The ankle opening of a prosthetic foot's shell needs a closure that also gives a cosmetic foam cover a flat surface to be glued to. 6,000 a year.

Take the shin axis at the shell's top face as zero. The shell's outer edge there is a rounded outline of about 103 × 70 mm, reaching 50 mm ahead, 53 mm behind and 35 mm to either side. Its flat rim is 5 mm wide and 2.4 mm thick, with open space below. The shin tube's receiver stands in the middle and needs at least 18 mm from the axis on every side at rest; it sways with the ankle and may touch the part, which must not crack or scratch it. The part goes in by hand without tools, survives being pulled off a few times, and takes only the tug of the foam cover.

Because the receiver can lean on it, the cap is soft TPU. That also lets its barb strip out of the mould, so injection moulding needs no slides. But the barb is on the outside of the skirt and must bend 0.8 mm inward to come free, so the core inside the skirt has to draw back before the cap is pushed out.

A 3 mm plate follows the shell's outline and gives the foam cover its flat face. Below it, a skirt 1.6 mm thick and 5.2 mm deep drops inside the rim. A barb reaches about 0.8 mm under the rim, with 0.3 mm of height to spare, and its sloped lower side lets it push in by hand.

The opening is 74 × 48 mm. It stands 20 mm from the axis on the inner side, 28 mm on the outer and at least 35 mm in front and behind. That meets the 18 mm at rest, but the inner edge will be touched first when the ankle tilts. Two shallow marks and four small nicks are moulded into the top.

The part in CadQuery (millimetres):

```python
"""Cap. z is 0 at the shell's top face and runs up, x runs toward the heel and y toward the inner side; the shin axis is at x = -13, y = 2."""

import math
import cadquery as cq

LEAD_IN = 0.4
SHELL_PROFILES = [
    [(46, 1.5), (49, 3, 15.5), (55.5, 3, 19.5), (60, 3, 30), (58.5, 3, 40), (55.5, 2.5, 49), (52, 2, 59), (48, 2, 70), (44.5, 2, 80), (42, 3)],  # back of the heel
    [(39, 16), (43, 20, 15), (48, 23.5, 19), (50.5, 26, 29), (49, 24.5, 40), (46.5, 22, 49.5), (43.5, 19.5, 59.5), (40.5, 18, 70.5), (38, 16.5, 80.5), (36.5, 16)],  # inner heel
    [(17.5, 20), (18, 24, 12.5), (20.5, 30, 16.5), (22, 33, 26), (21.5, 32, 38), (20.5, 30, 48), (19, 29, 58.5), (18.5, 28, 69.5), (18, 28, 80), (18.5, 28)],
    [(-9.5, 12), (-10.5, 21, 9.5), (-11.5, 31, 14.5), (-11.5, 36.5, 24.5), (-10.5, 37, 36), (-9.5, 37, 47), (-9, 37, 58), (-7, 37, 69), (-4.5, 37.5, 80), (-2, 38.5)],  # inner ankle
    [(-40.5, 9.5), (-43, 20, 6), (-45, 31, 12), (-46.5, 38.5, 21.5), (-44, 39, 33), (-40, 38, 45), (-35.5, 36.5, 56), (-30.5, 35.5, 68.5), (-25.5, 35.5, 79.5), (-20.5, 35.5)],  # arch
    [(-69, 18), (-75, 28, 2.5), (-79, 37, 7), (-81, 41, 16.5), (-78, 39.5, 27.5), (-70.5, 36, 40), (-60.5, 33, 53), (-51, 30.5, 67), (-43, 29, 78.5), (-35.5, 28.5)],
    [(-89.5, 26.5), (-104, 33, -0.5), (-112, 41, 3), (-116.5, 44.5, 12.5), (-112, 41, 24), (-98.5, 35, 36), (-83.5, 29, 48.5), (-69, 25.5, 64), (-55.5, 23, 78), (-46, 21.5)],  # inner ball
    [(-98.5, 25), (-127.5, 31, -1), (-146, 37, 4), (-152.5, 41.5, 13), (-147, 37, 23), (-124.5, 32, 33), (-101.5, 25, 44), (-81, 20.5, 60.5), (-65, 18, 76.5), (-52.5, 16.5)],
    [(-102, 21), (-143, 26, -1), (-177, 32.5, 5.5), (-186, 37.5, 17), (-177, 31, 22.5), (-147.5, 27.5, 29), (-117, 22, 38.5), (-89.5, 16.5, 57), (-70.5, 13.5, 74.5), (-57.5, 12)],  # side of the big toe
    [(-103.5, 15.5), (-148, 18.5, -1), (-188.5, 21, 4.5), (-194.5, 23, 16), (-185, 20.5, 25), (-156, 20.5, 27.5), (-126, 18.5, 35), (-94, 13.5, 54.5), (-73.5, 9.5, 73.5), (-60.5, 7.5)],  # big toe
    [(-104, 8), (-148.5, 10, -1), (-186.5, 9.5, 3.5), (-191, 8.5, 13.5), (-182, 8.5, 23), (-157, 10, 26), (-131.5, 13, 32), (-97.5, 8.5, 53), (-75.5, 5, 72.5), (-62.5, 3)],  # first cleft
    [(-104, -1), (-147.5, -3.5, -1), (-185.5, -6, 2), (-189.5, -6.5, 10.5), (-182, -6, 20.5), (-155.5, -4, 24), (-130.5, -3.5, 28), (-99, -1, 50.5), (-76, -0.5, 72), (-63, -1.5)],  # second cleft
    [(-103.5, -9), (-143, -15, -1), (-177, -17.5, 2), (-181, -18.5, 10.5), (-172.5, -17, 19.5), (-152.5, -16.5, 21.5), (-129.5, -17, 23.5), (-98, -10.5, 46), (-75, -6.5, 70.5), (-62, -5.5)],  # third cleft
    [(-103, -17.5), (-136.5, -25.5, -1), (-163, -29.5, 2), (-165.5, -30.5, 10.5), (-156.5, -28.5, 18.5), (-144.5, -28, 19), (-125.5, -28, 20.5), (-94.5, -19, 41.5), (-72.5, -13.5, 68), (-60, -10)],  # fourth cleft
    [(-100.5, -25.5), (-126.5, -33, -1), (-146.5, -38.5, 2.5), (-151, -41, 9), (-144.5, -38, 16), (-132.5, -36, 18), (-113, -34, 22), (-86, -25, 41), (-66.5, -19.5, 67), (-54, -16.5)],  # little toe
    [(-93.5, -30), (-108, -37.5, -0.5), (-115.5, -44, 1.5), (-118, -47, 8.5), (-115, -44, 15), (-107, -40.5, 20), (-93.5, -36, 27.5), (-73, -29, 44), (-57.5, -25, 67.5), (-45.5, -22.5)],  # outer ball
    [(-73, -26.5), (-79, -33.5, 2), (-81.5, -41.5, 5), (-82.5, -44.5, 12), (-80.5, -42.5, 19), (-76, -40, 27), (-67, -36.5, 36), (-54.5, -32.5, 50), (-43, -29.5, 69.5), (-32, -29.5)],
    [(-42.5, -15.5), (-45, -18.5, 6), (-46, -27.5, 12), (-45.5, -34.5, 19.5), (-44.5, -36, 27), (-41.5, -36, 34.5), (-36.5, -35.5, 44.5), (-29, -34, 56.5), (-21, -34, 73), (-14.5, -35)],  # outer ankle
    [(-9.5, -16.5), (-10.5, -17.5, 9.5), (-9, -24, 14), (-7.5, -31, 23), (-6.5, -32.5, 32), (-4.5, -32, 41), (-2.5, -31, 51), (-0.5, -30.5, 62), (0.5, -30, 76), (2, -30)],
    [(18, -18.5), (19, -19, 12.5), (21.5, -23.5, 16.5), (24.5, -28, 26), (24.5, -27, 36), (23.5, -25, 45), (22.5, -23, 55.5), (21.5, -21, 66.5), (20.5, -20, 78.5), (19.5, -18.5)],
    [(38.5, -13), (40.5, -13, 14.5), (45.5, -16, 19.5), (49.5, -18, 29.5), (48, -17, 39), (46, -15.5, 48), (43.5, -14, 58.5), (40, -12.5, 69.5), (37.5, -11, 80.5), (35, -10)],  # outer heel
]
SHELL_WALL = 2.4
CAP_T = 3
CAP_OPENING = [(26, 4), (23.5, 12), (17, 18.3), (9, 21.8), (-10, 22), (-30, 21.6), (-40, 17), (-46.5, 8), (-48, -1), (-46, -8.5), (-40, -15.5),
               (-30, -21), (-20, -24.2), (-11, -25.8), (-3, -24.5), (7, -19), (17, -12.5), (23.5, -4)]
CAP_MARKS, CAP_MARK = (-55.5, 31), (6, 0.7, 0.3)
CAP_NICKS, CAP_NICK = [(25.2, 0), (-11, 22), (-48, 0), (-11, -25.8)], (1.6, 0.8)  # on the edge of the opening: diameter, depth
COLLAR_RIM, SKIRT_T, SKIRT_BARB, SKIRT_H = 5, 1.6, 0.8, 5.2  # the skirt snaps under the rim of the collar


def blend(points, t, closed=False):
    """The point at t on the smooth curve (cubic B-spline) that these control points steer; an open one reaches its end points."""
    if closed:
        k = math.floor(t)
        four = [points[(k + i) % len(points)] for i in (-1, 0, 1, 2)]
    else:
        k = min(int(t), len(points) - 2)
        before, after = ([2 * a - b for a, b in zip(points[i], points[j])] for i, j in ((0, 1), (-1, -2)))
        four = [before, *points, after][k:k + 4]
    f = t - k
    weights = ((1 - f) ** 3, 3 * f ** 3 - 6 * f * f + 4, -3 * f ** 3 + 3 * f * f + 3 * f + 1, f ** 3)
    return tuple(sum(w * v for w, v in zip(weights, column)) / 6 for column in zip(*four))


def ring(points, z, grow=0.0, flanks=0.0):
    """A closed outline at height z through counterclockwise points, moved outward by grow, and by flanks at the sides only."""
    up = cq.Vector(0, 0, 1)
    flat = [cq.Vector(x, y, z) for x, y in points]
    sides = [b - a for a, b in zip(flat, flat[1:] + flat[:1])]
    out = [(a.normalized() * b.Length + b.normalized() * a.Length).cross(up).normalized() for a, b in zip(sides[-1:] + sides, sides)]
    along = [sum(s.Length for s in sides[:k]) for k in range(len(sides) + 1)]
    moved = [p + n * (grow + flanks * n.y ** 2) for p, n in zip(flat, out)]
    edge = cq.Edge.makeSpline(moved + moved[:1], tangents=[up.cross(out[0])] * 2, parameters=along, scale=False)
    return cq.Wire.assembleEdges([edge])


def walled(points, *levels):
    """A solid on that outline, with straight walls between levels (z, grow, flanks)."""
    return cq.Workplane(obj=cq.Solid.makeLoft([ring(points, *level) for level in levels], True))


def collar_outline(per_profile=2):
    return [blend([p[-1] for p in SHELL_PROFILES], k / per_profile, closed=True) for k in range(per_profile * len(SHELL_PROFILES))]


collar, catch, skirt = collar_outline(), -SHELL_WALL - 0.3, -COLLAR_RIM - 0.05
cap = (
    walled(collar, (-SKIRT_H, skirt - LEAD_IN), (catch - 0.8, skirt + SKIRT_BARB), (catch - 0.3, skirt + SKIRT_BARB), (catch, skirt), (1, skirt))
    .cut(walled(collar, (-SKIRT_H - 1, skirt - SKIRT_T + 0.1), (2, skirt - SKIRT_T)))
    .union(walled(collar, (0, 0), (CAP_T - 0.4, -0.1), (CAP_T, -0.45)))
    .cut(walled(CAP_OPENING, (-0.1, 0.05), (CAP_T - 0.3, 0), (CAP_T + 0.3, 0.6)))
)
cap = (
    cap.copyWorkplane(cq.Workplane("XY", origin=(0, 0, CAP_T)))
    .pushPoints([(x, 0) for x in CAP_MARKS])
    .slot2D(*CAP_MARK[:2])
    .cutBlind(-CAP_MARK[2])
)
cap = (
    cap.copyWorkplane(cq.Workplane("XY", origin=(0, 0, CAP_T)))
    .pushPoints(CAP_NICKS)
    .hole(*CAP_NICK)
)

result = cap
```
